Behind the robot's camera window the inside of the machine must not show, and stray light must not reach the lens. This part screens the space between the two.

Heights are from the floor, depths from the robot's upright axis.

- Window: its back is a drum surface of 29.9 mm radius, centred 39 mm up. The part is bonded to it. The window has a stub 8.55 mm to one side, which needs 1 × 1.4 mm of room, 0.7 mm deep.
- Body opening: 17.3 mm, with a keyway 2.1 mm wide at the top that reaches 9.05 mm from the centre.
- Camera: the front of its housing is centred 22 mm forward and 41.7 mm up, and looks 18° downward. Its lens barrel is 6.5 mm across and 1 mm long. The camera is mounted separately, so the two must not touch.

20,000 a year.

A skewed cone joins the upright window to the tilted lens. Inside it opens from 7.6 mm at the lens to 15.2 mm high and 14.2 mm wide at the window.

The throat stops 0.55 mm short of the camera's housing and leaves 0.55 mm round the barrel, so scatter between the two mountings doesn't make them touch. The mouth is 17.1 mm outside, for 0.1 mm of play all round in the opening, and is cut to the window's curve so that adhesive meets it all round.

Because the cone is skewed, it fits only one way up. A 2 mm key at the top sets that. A notch in the rim clears the window's stub.

ABS is enough for a part without load. The wall is 0.95 mm at the mouth's top and bottom, 1.4 mm at its sides, up to 1.8 mm just behind it and 1.2 mm at the throat. Both ends are open and the cone widens forward, so a plain two-part mould releases it.

The part in CadQuery (millimetres):

```python
"""Camera hood. A cone from the window to the lens, which looks down at the floor ahead."""

import math
import cadquery as cq

DRAFT = 1.0  # deg, walls
SHUT_OFF = 4  # deg, edges of windows along which a mould's halves shut on each other
BODY_TOP = 69.7
BODY_TOP_R = 30.4
APRON_Z = 26.2
CAMERA_Z = 39
WINDOW_D = 18.2
WINDOW_T = 1.0
HOOD_D = 17.1
GATE_NOTCH = 1, 1.4, 0.7  # wide, high and deep: room in body and hood for the gate on the window's back
CAMERA_TILT, THROAT_D, THROAT_Y, THROAT_Z = 18, 7.6, -22, 41.7
LENS_GAP = 0.55  # between hood and camera, all round
HOOD_KEY_W = 2


def tan(degrees):
    return math.tan(math.radians(degrees))


def body_r(z):
    """The body's outside widens toward the floor by its draft."""
    return BODY_TOP_R + (BODY_TOP - max(z, APRON_Z)) * tan(DRAFT)


CAMERA_PLANE = cq.Plane((0, THROAT_Y, THROAT_Z), (1, 0, 0), (0, -1, -tan(CAMERA_TILT)))
WINDOW_GATE = HOOD_D / 2, -math.sqrt((body_r(CAMERA_Z) - WINDOW_T) ** 2 - (HOOD_D / 2) ** 2), CAMERA_Z


def drum(inset):
    """What lies inside the body's outer face, less an inset."""
    return (
        cq.Workplane("XZ")
        .polyline([(0, APRON_Z), (body_r(APRON_Z) - inset, APRON_Z), (BODY_TOP_R - inset, BODY_TOP), (0, BODY_TOP)])
        .close()
        .revolve(360, (0, 0, 0), (0, 1, 0))
    )


def gate_notch():
    """The room in the hood's rim for the vestige of the camera window's gate."""
    width, height, depth = GATE_NOTCH
    return (
        cq.Workplane("XZ", origin=WINDOW_GATE)
        .workplane(offset=-depth)
        .rect(width, height)
        .extrude(depth + 0.4, taper=-SHUT_OFF)
    )


mouth = cq.Workplane("XZ", origin=(0, -30.2, CAMERA_Z))
collar = cq.Workplane("XZ", origin=(0, -28.2, CAMERA_Z))
throat = cq.Workplane(CAMERA_PLANE).workplane(offset=LENS_GAP)

cone = (
    mouth.circle(HOOD_D / 2)
    .copyWorkplane(collar)
    .circle((HOOD_D - 0.1) / 2)
    .copyWorkplane(throat)
    .circle((THROAT_D + 2.4) / 2)
    .loft(ruled=True)
)
key_bottom, key_top = HOOD_D / 2 - 0.6, WINDOW_D / 2 - 0.15
key = collar.moveTo(0, (key_bottom + key_top) / 2).rect(HOOD_KEY_W, key_top - key_bottom).extrude(2)
bore = (
    mouth.circle((HOOD_D - 1.7) / 2)
    .copyWorkplane(throat)
    .circle(THROAT_D / 2)
    .loft(ruled=True)
)

result = cone.union(key).cut(bore).intersect(drum(WINDOW_T + 0.03)).cut(gate_notch())
```
